In a small reduction drive for a cleaning disc, this gear passes the motion from a pinion to the output gear, slowing it twice on the way.

Requirements, with heights from the gear's own lower face in mm:

- Turns on a fixed, hardened Ø3 pin between faces at -0.1 and 13.5.
- Driven by a 12-tooth pinion, module 0.8, 20 degrees, profile shift +0.4, its teeth free from 0 to 8, with a wheel of radius 12 above them. Its axis is 19.6 away. Ratio 12 to 37.
- Drives a 37-tooth output gear, same module and angle, shift -0.4, from 6 to 12.5. Its axis is also 19.6 away. Ratio 12 to 37.
- Output torque 1.5 N m rated, 2.5 N m peak, in both directions; output speed up to 70 rpm.
- Packed with grease once, for life.
- 120,000 a year.

The two ratios ask for 37 teeth below and 12 above on one body. Pressed and sintered steel gives both levels in one stroke, with finished teeth, and at 120,000 a year the tool pays for itself. The gear is then hardened.

At peak the output mesh carries 2.5 / 0.0148 = 169 N. The small teeth overlap the whole 6.5 mm face, which gives about 130 MPa in bending. A profile shift of +0.4 keeps twelve teeth from being undercut; the large wheel has -0.4, so the centres stay at 19.6 mm.

The wheel is 5.5 mm thick, which leaves 0.5 mm to the output gear above it. Six holes lighten it. The total length of 13.2 mm leaves 0.4 mm of float.

There is no bearing. The pores are filled with oil and the 3.12 mm bore runs straight on the pin, at no more than 216 rpm. Between bore and tooth root 2.6 mm of steel remains.

The model, in CadQuery:

```python
"""Idler gear."""

import math
import cadquery as cq

MODULE, PRESSURE_ANGLE, SHIFT, BACKLASH = 0.8, 20, 0.4, 0.08
PINION_TEETH = 12
GEAR_TEETH = 37
GEAR_Z = 33.0
GEAR_TOP = 46.2
IDLER_W = 5.5
GEAR_BORE = 3.12


def polar(r, angle):
    return r * math.cos(math.radians(angle)), r * math.sin(math.radians(angle))


def gear_outline(teeth, shift=0.0, z=0.0):
    """Involute teeth, the first on +x, drawn at height z."""
    r, pressure = MODULE * teeth / 2, math.radians(PRESSURE_ANGLE)
    base, tip, root = r * math.cos(pressure), r + MODULE * (1 + shift), r - MODULE * (1.25 - shift)
    involute = lambda angle: math.tan(angle) - angle
    thickness = math.pi * MODULE / 2 + 2 * shift * MODULE * math.tan(pressure) - BACKLASH
    half = lambda q: math.degrees(thickness / (2 * r) + involute(pressure) - involute(math.acos(min(base / q, 1))))
    radii = [base + (tip - base) * t for t in (0, 0.2, 0.55, 1)]
    pitch = 360 / teeth
    outline = cq.Workplane("XY", origin=(0, 0, z)).moveTo(*polar(root, -half(base)))
    for k in range(teeth):
        middle = k * pitch
        rising = [polar(q, middle - half(q)) for q in radii]
        falling = [polar(q, middle + half(q)) for q in reversed(radii)]
        outline = (
            outline.lineTo(*rising[0])
            .spline(rising[1:], includeCurrent=True)
            .threePointArc(polar(tip, middle), falling[0])
            .spline(falling[1:], includeCurrent=True)
            .lineTo(*polar(root, middle + half(base)))
            .threePointArc(polar(root, middle + pitch / 2), polar(root, middle + pitch - half(base)))
        )
    return outline.close()


gear = (
    gear_outline(GEAR_TEETH, -SHIFT)
    .polarArray(9.6, 0, 360, 6)
    .circle(1.7)
    .extrude(IDLER_W)
)
pinion = gear_outline(PINION_TEETH, SHIFT, IDLER_W).extrude(GEAR_TOP - GEAR_Z - IDLER_W)

result = (
    gear.union(pinion)
    .faces(">Z")
    .workplane(origin=(0, 0, 0))
    .hole(GEAR_BORE)
)
```
